Each fingertip of a robot gripper needs a soft gripping face, 2,000 a year in all. The fingertip's aluminium face is flat, 21 mm wide and 34 mm long, square at the foot and with 5.5 mm radii at the two outer corners. Two M3 threaded holes come through it, 10 mm apart and 4.5 mm from the foot. Their screws go in from behind once the gripping face is on, and end 0.3 mm short of the aluminium face.

The fingers press with 45 to 160 N and lift up to 3 kg between them by friction. The parts are often oily, and some have sharp edges. The bare faces open 99 mm apart at the end stop; 95 mm must remain between the gripping faces, with some margin before the stop. When worn, the face is replaced together with its fingertip.

Friction is enough on dry parts and doubtful on oily ones. Holding 29.4 N over two faces needs a coefficient of 0.09 at 160 N, but 0.33 at 45 N. Dry nitrile gives 0.5 or more; on a film of oil it can fall to about 0.1, which leaves almost nothing for the arm's acceleration even at 160 N. So heavy parts are gripped at 160 N, and both they and the gripping faces are wiped dry first until a pull test with the oiliest part shows at least 0.18, twice the need. Oil also rules out natural rubber, which swells. Nitrile withstands it.

Thickness is a balance. The opening allows 2 mm a side at most, with nothing left before the stop. At 1.5 mm the faces still open to 96 mm, which keeps 1 mm in hand, and there is enough rubber to settle round a burr or an edge. Thicker rubber would also let the held part shift more.

The pad covers the whole fingertip, about 700 mm², so a full-face grip presses with only 0.23 MPa and the bond sees little shear. With no holes or steps, it is cut from sheet with a steel-rule die and glued on. The glue is kept out of the two screw holes that the pad covers. The face stays plain, so that small flat parts lie evenly.

The part in CadQuery (millimetres):

```python
"""Pad."""

import cadquery as cq

TIP_L = 34
TIP_W = 21
TIP_R = 5.5
PAD_T = 1.5


result = (
    cq.Workplane("XY")
    .box(TIP_W, TIP_L, PAD_T, centered=(True, False, False))
    .edges("|Z and >Y")
    .fillet(TIP_R)
)
```
